This link joins a palletizing robot's elbow to its wrist, 400 a year; measure from the elbow axis, x to the wrist, y to the motor side, z up. The elbow reducer seats at y = -28 (113 mm spigot, sixteen M5 on 123), its motor at y = 47 (95 spigot, four M8 on 130), and a 35 mm wrist shaft crosses at x = 615 between faces at y = ±42. It carries equipment (M6 at x = 36 and 105, y = ±34, z = 91), a cable plate (M5 at x = -31 and -13, y = 18, z = 83), a lead clamp (M5 at x = 88 and 120, y = 47, z = 30) and a connector plate (M4 at x = 323 and 405, y = 47, z = 7 and 55); a 25 mm cable bundle runs inside, hose water must drain, the tip takes 370 N down, 440 N sideways and 1,830 N of thrust toward the elbow at y = -100, and every kilogram loads the shoulder. The wrist's fork is 90 mm wide inside and leaves 48 mm in front of the shaft's axis. When the forearm rises 28° above level, a dog on its tip must catch the fork's ledge, which lies 15° below level and reaches in to 43 mm from that axis; from there the dog carries the wrist and its load, before the wrist's linkage folds flat. The root also takes an M10x1 grease inlet from below at y = 20, and a 4 mm zero slot at x = 0 that lines up with the lower arm's when the two links stand square.

Weight and the inside cable run both ask for a hollow aluminium link, so I cast it in A356 round a sand core. At 400 a year a die would cost more than it saves.

The body is 90 mm wide and about 83 deep at the middle, with 6 mm walls. At the cable opening, its weakest section, it keeps about 31,000 mm³ against side load. There 440 N acting 448 mm away and the thrust's 1,830 x 0.1 = 183 N m give about 12 MPa. Stiffness matters more: 370 N at the tip bends it by about 0.2 mm.

The root is a 160 mm drum that holds reducer and motor on one axis. The tip narrows to 80 mm, so that it can swing in the wrist. Cables enter by a 72 x 50 oval near the root and come out under the connector plate; both openings also support the core. Two 5 mm weep holes drain the room's low ends.

Pads stand out where something is screwed on. The reducer, motor and wrist bores are finished in one clamping, which keeps the axes parallel.

The part in FreeCAD (millimetres):

```python
"""Forearm."""

import math
import FreeCAD as App
import Part
from FreeCAD import Vector

X, Y, Z = Vector(1, 0, 0), Vector(0, 1, 0), Vector(0, 0, 1)
ORIGIN = Vector(0, 0, 0)
DRAFT = 1                # degrees, on castings and mouldings
STOCK = 2.5              # machining stock on sand castings
LEAD = 0.8               # lead-in chamfer of seats
MARK_W = 4
PITCH = {4: 0.7, 5: 0.8, 6: 1, 8: 1.25}
POINT = 0.182            # length of a 140 degree drill point over its diameter


def plane(at, x_dir, z_dir):
    """The placement at a point with the given x direction and normal."""
    return App.Placement(at, App.Rotation(x_dir, z_dir.cross(x_dir), z_dir, "ZXY"))


def offset(place, distance):
    """A placement moved along its own normal."""
    return place * App.Placement(Z * distance, App.Rotation())


def placed(shape, place):
    return shape.transformed(place.toMatrix())


def turned(vector, axis, angle):
    return App.Rotation(axis, angle).multVec(vector)


XY = App.Placement()
XZ = plane(ORIGIN, X, -Y)


def ring(centre, circle, count, start=0):
    """Points on a pitch circle square to y; angles count from +x toward +z."""
    return [centre + (X * math.cos(a) + Z * math.sin(a)) * (circle / 2)
            for a in (math.radians(start + 360 * k / count) for k in range(count))]


def leaning(angle, r):
    """The point (x, z) of a side view that lies r from the axis, leaning forward from upright by angle."""
    return r * math.sin(math.radians(angle)), r * math.cos(math.radians(angle))


def facing(at, way):
    """The plane at a point whose normal is way."""
    return plane(at, Y if abs(way.x) > 0.9 else (X - way * way.x).normalize(), way)


FOREARM = 615
WRIST_CATCH, CATCH_FLANK, CATCH_R, CATCH_W = 28, 105, 46.5, 40
WRIST_SEAL = (35, 55, 8)
TIP_HALF = 42


class J3_SERVO:
    spigot = 95
    circle = 130


class J3_CYCLOID:
    """A solid two-stage cycloidal reducer."""
    flange = 133
    spigot = 113
    circle = 123
    screws = 16
    back = 16


J3_SEAT = -28
J3_MOTOR_Y = 47
SMALL_CLAMP_SPAN = 32
FORE_WALL, FORE_EDGE, FORE_HALF, FORE_ROOT_D, FORE_TIP_D, FORE_RIM_Y = 6, 16, 45, 160, 80, -58
FORE_TOP = (90, [(140, 79.5), (269, 77), (382, 70), (512, 55)], 81)
FORE_BELLY = (-58, [(123, -26), (200, -12), (300, -8), (390, -9), (490, -19)], -101)
FORE_ROOM = (92, 560)
WEEP_D, WEEPS = 5, [(Vector(101, 0, -35), -25), (Vector(552, 0, -28.6), 11)]  # at the room's two low ends, with their lean
OVAL_AT = (167, 33)
OVAL_SIZE = (72, 50)
OVAL_R = 20
FORE_PADS, FORE_PAD_Z, FORE_PAD_SPAN = (36, 105), 91, 68
USER_PLATE = plane(Vector(367, 47, 31), X, Y)  # its own y points down
USER_PLATE_W, USER_PLATE_SCREWS, USER_WINDOW = 62, [(u, v) for u in (-44, 38) for v in (-24, 24)], (78, 44)
LEAD_CLAMP = plane(Vector(104, J3_MOTOR_Y, 30), -Z, Y)
ELBOW_PLATE = App.Placement(Vector(-22, 30, 83), App.Rotation())
ELBOW_PLATE_SCREWS = [(-9, -12), (9, -12)]


def slope(degrees):
    return math.tan(math.radians(degrees))


def outline(corners, inset=0):
    """The closed wire through corners (x, y) or (x, y, radius), moved inward by inset."""
    points = [Vector(c[0], c[1], 0) for c in corners]
    turning = math.copysign(1, sum(a.cross(b).z for a, b in zip(points, points[1:] + points[:1])))
    ends = []
    for k, corner in enumerate(corners):
        u = (points[k] - points[k - 1]).normalize()
        v = (points[(k + 1) % len(points)] - points[k]).normalize()
        turn = math.atan2(u.cross(v).z, u.dot(v))
        at = points[k] + Z.cross(u + v) * (turning * inset / (1 + u.dot(v)))
        radius = max(corner[2] - inset * turning * math.copysign(1, turn), 0.5) if len(corner) > 2 else 0
        run = radius * math.tan(abs(turn) / 2)
        middle = at + (v - u).normalize() * (radius * (1 / math.cos(turn / 2) - 1))
        ends.append((at - u * run, middle, at + v * run))
    edges = []
    for (start, middle, end), (following, _, _) in zip(ends, ends[1:] + ends[:1]):
        if (end - start).Length > 1e-6:
            edges.append(Part.Arc(start, middle, end).toShape())
        if (following - end).Length > 1e-6:
            edges.append(Part.LineSegment(end, following).toShape())
    return Part.Wire(edges)


def sketch(corners, place=XY, inset=0):
    return Part.Face(placed(outline(corners, inset), place))


def oblong(width, height, radius, at=(0, 0)):
    return [(at[0] + u * width / 2, at[1] + v * height / 2, radius) for u, v in ((-1, -1), (1, -1), (1, 1), (-1, 1))]


def drafted(corners, place, low, high, widest, draft=DRAFT, inset=0):
    """A prism from low to high along a plane's normal that has its outline at the level widest and leans in from there."""
    wire = corners if callable(corners) else lambda more: outline(corners, more)
    levels = sorted({low, high, min(max(widest, low), high)})
    return Part.makeLoft([placed(wire(inset + abs(h - widest) * slope(draft)), offset(place, h)) for h in levels], True, True)


def across(corners, y0, y1, widest=0, **more):
    """A drafted prism along y from a side view (x, z)."""
    return drafted(corners, XZ, -y1, -y0, -widest, **more)


def spun(corners, at=ORIGIN, way=Z):
    """A solid of revolution (radius, height) about way."""
    return placed(sketch(corners, XZ).revolve(ORIGIN, Z, 360), facing(at, way))


def barrel(at, way, d, low, high, draft=0):
    """A cylinder along way, d across at low and leaning in toward high."""
    return spun([(0, low), (d / 2, low), (d / 2 - abs(high - low) * slope(draft), high), (0, high)], at, way)


def block(x0, x1, y0, y1, z0, z1):
    return Part.makeBox(x1 - x0, y1 - y0, z1 - z0, Vector(x0, y0, z0))


def link_outline(root_d, tip_d, length, upper, lower):
    """A link's side view along x, two hubs joined by fair curves, as a function of its inset."""
    def wire(inset):
        def rim(x, d, angle):
            return X * x + turned(X, Z, angle) * (d / 2 - inset)

        edges = []
        for side, (leaves, passes, meets) in ((1, upper), (-1, lower)):
            line = [rim(0, root_d, leaves), *(Vector(p[0], p[1], 0) for p in passes), rim(length, tip_d, meets)]
            inner = [p - Z.cross((b - a).normalize()) * (side * inset) for a, p, b in zip(line, line[1:], line[2:])]
            curve = Part.BSplineCurve()
            curve.interpolate(Points=[line[0], *inner, line[-1]],
                              InitialTangent=turned(X, Z, leaves - side * 90),
                              FinalTangent=turned(X, Z, meets - side * 90))
            edges.append(curve.toShape())
        tip = Part.Arc(*(rim(length, tip_d, a) for a in (upper[2], 0, lower[2]))).toShape()
        root = Part.Arc(*(rim(0, root_d, a) for a in (lower[0], 180, upper[0]))).toShape()
        return Part.Wire([edges[0], tip, edges[1], root])
    return wire


def drilled(spots, way, d, depth):
    """Through holes: spots lie on the face, way points out of the metal."""
    return [spun([(0, 1), (d / 2, 1), (d / 2, -depth - 0.5), (0, -depth - 0.5)], spot, way) for spot in spots]


def tapped(spots, way, d, depth):
    """Blind tapped holes: spots lie on the face, way points out of the metal."""
    core = round(d - PITCH[d] + 0.001, 1)
    bottom = depth + 2 * PITCH[d]
    return [spun([(0, 1), (d / 2, 1), (d / 2, -depth), (core / 2, -depth), (core / 2, -bottom), (0, -bottom - POINT * core)],
                 spot, way) for spot in spots]


def bore(at, way, faced, steps=(), fits=()):
    """A faced and stepped bore: steps are (diameter, depth); those in fits are finished and have a lead-in."""
    top = STOCK + 0.5
    corners, level = [(0, top), (faced / 2, top), (faced / 2, 0)], 0
    for d, depth in steps:
        corners += [(d / 2 + LEAD, -level), (d / 2, -level - LEAD)] if d in fits else [(d / 2, -level)]
        corners.append((d / 2, -depth))
        level = depth
    return spun([*corners, (0, -level)], at, way)


def notch(start, end, way, depth, wide=MARK_W):
    """A milled slot, whose floor runs from start, in the air, to end."""
    run = end - start
    floor = plane((start + end) * 0.5, run * (1 / run.Length), way)
    return sketch(oblong(run.Length + wide, wide, wide / 2), floor).extrude(way * (depth + STOCK + 1))


def on(place, spots):
    return [place.multVec(Vector(u, v, 0)) for u, v in spots]


def rounded_link(body, radius):
    """Rounds the -y and the +y rim of a link that is a side view cut by a plan view."""
    for side in (-1, 1):
        flanks = [f for f in body.Faces if f.CenterOfMass.y * side > 30]
        edges = [e for f in flanks for e in f.Edges]
        body = body.makeFillet(radius, [e for e in edges if sum(e.isSame(other) for other in edges) == 1])
    return body


TIP_AT = X * FOREARM
J3_CASE_SEAT = bore(Y * FORE_RIM_Y, -Y, FORE_ROOT_D,
                    ((J3_CYCLOID.flange + 1, J3_SEAT - FORE_RIM_Y), (J3_CYCLOID.spigot, J3_SEAT - FORE_RIM_Y + J3_CYCLOID.back + 2)),
                    (J3_CYCLOID.spigot,))
J3_MOTOR_SEAT = bore(Y * J3_MOTOR_Y, Y, 154, ((J3_SERVO.spigot, 17),), (J3_SERVO.spigot,))
TIP_SEAT = bore(TIP_AT - Y * TIP_HALF, -Y, 60, ((WRIST_SEAL[0], 2 * TIP_HALF + 3),), (WRIST_SEAL[0],))
TIP_BACK = bore(TIP_AT + Y * TIP_HALF, Y, 60)
J3_CASE_THREADS = tapped(ring(Y * J3_SEAT, J3_CYCLOID.circle, J3_CYCLOID.screws), -Y, 5, 12)
J3_MOTOR_THREADS = tapped(ring(Y * J3_MOTOR_Y, J3_SERVO.circle, 4, 45), Y, 8, 20)
USER_PLATE_THREADS = tapped(on(USER_PLATE, USER_PLATE_SCREWS), Y, 4, 9)
FORE_PAD_THREADS = tapped([Vector(x, s * FORE_PAD_SPAN / 2, FORE_PAD_Z) for x in FORE_PADS for s in (-1, 1)], Z, 6, 10)
ELBOW_PLATE_THREADS = tapped(on(ELBOW_PLATE, ELBOW_PLATE_SCREWS), Z, 5, 11)
LEAD_CLAMP_THREADS = tapped(on(LEAD_CLAMP, [(0, s * SMALL_CLAMP_SPAN / 2) for s in (-1, 1)]), Y, 5, 7.5)
J3_INLET = drilled([Vector(0, 20, -FORE_ROOT_D / 2)], -Z, 10, 28)
WEEP_HOLES = [hole for at, lean in WEEPS for hole in drilled([at], -turned(Z, Y, lean), WEEP_D, FORE_WALL + 2)]
ROOT_MARK = notch(*(Vector(0, FORE_RIM_Y + 12, -FORE_ROOT_D / 2 - z) for z in (4 + MARK_W, 3)), -Y, 10)


def forearm_shell(inset=0):
    side = across(link_outline(FORE_ROOT_D, FORE_TIP_D, FOREARM, FORE_TOP, FORE_BELLY), -60, 60, inset=inset)
    half = [(-100, FORE_HALF), (440, FORE_HALF, 2500), (700, FORE_HALF - 5)]
    plan = sketch([*half, *((x, -y, *r) for x, y, *r in half[::-1])], offset(XY, -100), inset).extrude(Z * 200)
    return rounded_link(side.common(plan).Solids[0], FORE_EDGE - inset)


def forearm_body():
    bosses = [barrel(ORIGIN, -Y, FORE_ROOT_D - 3, 25, STOCK - FORE_RIM_Y, DRAFT), barrel(ORIGIN, Y, 151, 25, J3_MOTOR_Y + STOCK, 3)]
    bosses += [barrel(TIP_AT, way, 56, 30, TIP_HALF + STOCK, 5) for way in (Y, -Y)]
    flank, root = CATCH_FLANK + WRIST_CATCH, FORE_TIP_D / 2 - 4
    dog = [leaning(flank, root), leaning(flank, CATCH_R), leaning(flank + 10, CATCH_R), leaning(flank + 32, root)]
    bosses.append(across(dog, -CATCH_W / 2, CATCH_W / 2).translated(TIP_AT))
    for x in FORE_PADS:
        bosses.append(across([(x - 14, 66), (x + 14, 66), (x + 13, FORE_PAD_Z + STOCK + 0.5, 2), (x - 13, FORE_PAD_Z + STOCK + 0.5, 2)], -44, 44))
    x, z = ELBOW_PLATE.Base.x, ELBOW_PLATE.Base.z + STOCK + 0.5
    bosses.append(across([(x - 18, 62), (x + 16, 62), (x + 16, z, 2), (x - 18, z, 2)], -1, 28))
    bosses.append(drafted([(-9, -23, 3), (34, -23, 3), (9, 23, 3), (-9, 23, 3)], LEAD_CLAMP, -6, STOCK, -6, 3))
    bosses.append(across(oblong(14, 12, 3, (0, -FORE_ROOT_D / 2 + 2)), FORE_RIM_Y + 2, 0, draft=2))  # takes the zero mark
    bosses.append(drafted(oblong(96, USER_PLATE_W - 2, 6, (-3, 0)), USER_PLATE, -14, STOCK, -14, 3, -0.8))
    return forearm_shell().multiFuse(bosses).removeSplitter()


def forearm_room():
    """The cored inside, open through the oval and under the connector plate."""
    room = forearm_shell(FORE_WALL).common(block(*FORE_ROOM, -60, 60, -100, 100))
    room = room.cut(placed(block(-52, 46, -40, 40, -14, 0), USER_PLATE))
    room = room.cut(block(FORE_PADS[1] - 14, FORE_PADS[1] + 14, -60, 60, 70, 100))
    oval = sketch(oblong(*OVAL_SIZE, OVAL_R, OVAL_AT), offset(XZ, -20)).extrude(Y * 55)
    window = sketch(oblong(*USER_WINDOW, 12, (1, 0)), offset(USER_PLATE, -25)).extrude(Y * 53)
    return room.multiFuse([oval, window])


def elbow_room():
    """The cored bore of the forearm's root."""
    wide, seat, motor = J3_CYCLOID.flange / 2 - 2.5, J3_CYCLOID.spigot / 2 - 3, J3_SERVO.spigot / 2 - 3
    return spun([(0, -85), (wide, -85), (wide, J3_SEAT - STOCK), (seat, J3_SEAT - STOCK), (seat, 31, 4), (motor, 31), (motor, 75), (0, 75)],
                ORIGIN, Y)


arm = forearm_body()
arm = arm.cut(forearm_room()).cut(elbow_room())
arm = arm.cut([block(-60, 140, -60, 60, FORE_PAD_Z, 110), placed(block(-25, 22, -40, 10, 0, 5), ELBOW_PLATE),
               placed(block(-60, 60, -40, 40, 0, 5), USER_PLATE),
               placed(block(-12, 38, -26, 26, 0, 5), LEAD_CLAMP)]).removeSplitter()
arm = arm.cut([J3_CASE_SEAT, J3_MOTOR_SEAT, TIP_SEAT, TIP_BACK]).removeSplitter()
arm = arm.cut(ROOT_MARK)
arm = arm.cut([*J3_CASE_THREADS, *J3_MOTOR_THREADS, *USER_PLATE_THREADS, *FORE_PAD_THREADS, *ELBOW_PLATE_THREADS, *LEAD_CLAMP_THREADS,
               *J3_INLET, *WEEP_HOLES]).removeSplitter()

result = arm
Part.show(result)
```
